This is the floor of an octocopter's hub, 200 a year, and price matters more than the last grams. From the hub's centre, x forward and y left, eight arm brackets stand at 22.5 degrees and every 45 after; each is 32 mm wide, hooks over the edge at radius 159, takes M3 screws at radii 143 and 151, 11 mm to either side, and pulls outward with 260 N.

M3 screws also hold leg sockets at (±44, ±108.4), with screws ±13 and ±11 from there, battery posts at (±54, ±77.5), board posts at (±32, ±32) and lamp posts at (±13, -118). A 20 x 42 mm battery plug enters at x = -113 between screws at y = ±26.5. Bushes of 8 mm sit at (105, 0) and (0, -70), and of 6 mm at (88, -88), (-88, 88) and (0, 130); a buzzer sounds down at (-66, -58). The cover leaves 150 mm from centre to flats.

Nearly everything in the hub is fixed to this plate, so it is one flat sheet with all its holes cut in one setting. I choose 1.5 mm 7075, routed and anodised: carbon laminate would be lighter but dearer.

The outline is an octagon, 148.5 mm from centre to flats, with its corners toward the arms. Each corner becomes a square tab, 32 mm wide and ending at radius 159, so the bracket's hook locates on a straight edge. Even if the tab alone carried the 260 N, less two 3.4 mm holes, it would see 260 / (25.2 x 1.5) = 7 MPa.

All 60 M3 holes are 3.4 mm, which takes up the scatter between brackets, legs and posts. The battery plug passes a 22 x 44 mm opening with 2 mm corners, 1 mm clear all round. Bush holes are 0.2 mm over size, and a 4 mm hole lets the buzzer sound downward, out of the rain.

The part in CadQuery (millimetres):

```python
"""Lower plate."""

import math
import cadquery as cq


def sin(angle):
    return math.sin(math.radians(angle))


def cos(angle):
    return math.cos(math.radians(angle))


def swung(x, y, angle):
    """A point turned anticlockwise about the origin."""
    return x * cos(angle) - y * sin(angle), x * sin(angle) + y * cos(angle)


def corners(x, y):
    return [(x, y), (-x, y), (-x, -y), (x, -y)]


M3_CLEAR = 3.4
ARMS = 8
AZIMUTHS = [360 / ARMS * (k + 0.5) for k in range(ARMS)]
ROOT_R = 163
SPLAY, SKID_Y, STRUT_X = 20, 275, 44
STRUT_L = 468
TEE_FLOOR = 11
LEG_FLOOR = 8
LEG_SCREW_X, LEG_SCREW_Y = 13, 11
LEG_SCREWS = corners(LEG_SCREW_X, LEG_SCREW_Y)
LEG_L = TEE_FLOOR + STRUT_L + LEG_FLOOR
LEG_Y = SKID_Y - LEG_L * sin(SPLAY)
PLATE_T = 1.5
LOWER_APOTHEM = 148.5
ROOT_W = 32
BRACKET_L = 24
LIP_T = 4
BRACKET_SCREWS = [(x, y) for x in (-12, -20) for y in (-11, 11)]
RAIL_Y = 77.5
HANGER_X = 54
STACK = corners(32, 32)
INLET_X = -113
INLET_SCREW_Y = 26.5
INLET_PLUG = (20, 42, 18)
WHIP_THREAD_D = 6
CONTROL_WHIPS = [(88, -88), (-88, 88)]
TELEMETRY_WHIP = (0, 130)
PAYLOAD_Y = -70
BUZZER = (-66, -58)
SOUND_HOLE = 4
SWITCH_X = 105
SWITCH_D = 8
LIGHT_Y = -124
LIGHT_POSTS = [(-13, 6), (13, 6)]


def round_hub(points):
    """Points given at one arm root, repeated at all of them."""
    return [swung(ROOT_R + x, y, azimuth) for azimuth in AZIMUTHS for x, y in points]


def over_legs(*points):
    """Points given about one leg socket, with x and y outward, repeated at all four."""
    return [place for x, y in points for place in corners(STRUT_X + x, LEG_Y + y)]


INLET_SCREWS = [(INLET_X, side * INLET_SCREW_Y) for side in (1, -1)]
LIGHT_SCREWS = [(x, LIGHT_Y + y) for x, y in LIGHT_POSTS]
HANGERS = corners(HANGER_X, RAIL_Y)
WHIPS = [*CONTROL_WHIPS, TELEMETRY_WHIP]


def plate_blank(apothem):
    """An octagon with a square tab under each root bracket."""
    tab_end = ROOT_R - LIP_T
    return (
        cq.Workplane("XY")
        .polygon(ARMS, 2 * apothem / cos(180 / ARMS))
        .extrude(PLATE_T)
        .rotate((0, 0, 0), (0, 0, 1), AZIMUTHS[0])
        .polarArray(tab_end - BRACKET_L / 2, AZIMUTHS[0], 360, ARMS)
        .rect(BRACKET_L, ROOT_W)
        .extrude(PLATE_T)
        .polarArray(tab_end + BRACKET_L / 2, AZIMUTHS[0], 360, ARMS)
        .rect(BRACKET_L, ROOT_W)
        .cutThruAll()
    )


inlet = cq.Sketch().rect(INLET_PLUG[0] + 2, INLET_PLUG[1] + 2).vertices().fillet(2)

plate = (
    plate_blank(LOWER_APOTHEM)
    .pushPoints([*round_hub(BRACKET_SCREWS), *over_legs(*LEG_SCREWS), *HANGERS, *STACK, *INLET_SCREWS, *LIGHT_SCREWS])
    .circle(M3_CLEAR / 2)
    .cutThruAll()
    .pushPoints([(INLET_X, 0)])
    .placeSketch(inlet)
    .cutThruAll()
    .pushPoints([(SWITCH_X, 0), (0, PAYLOAD_Y)])
    .circle(SWITCH_D / 2 + 0.1)
    .cutThruAll()
    .pushPoints(WHIPS)
    .circle(WHIP_THREAD_D / 2 + 0.1)
    .cutThruAll()
    .pushPoints([BUZZER])
    .circle(SOUND_HOLE / 2)
    .cutThruAll()
)

result = plate
```
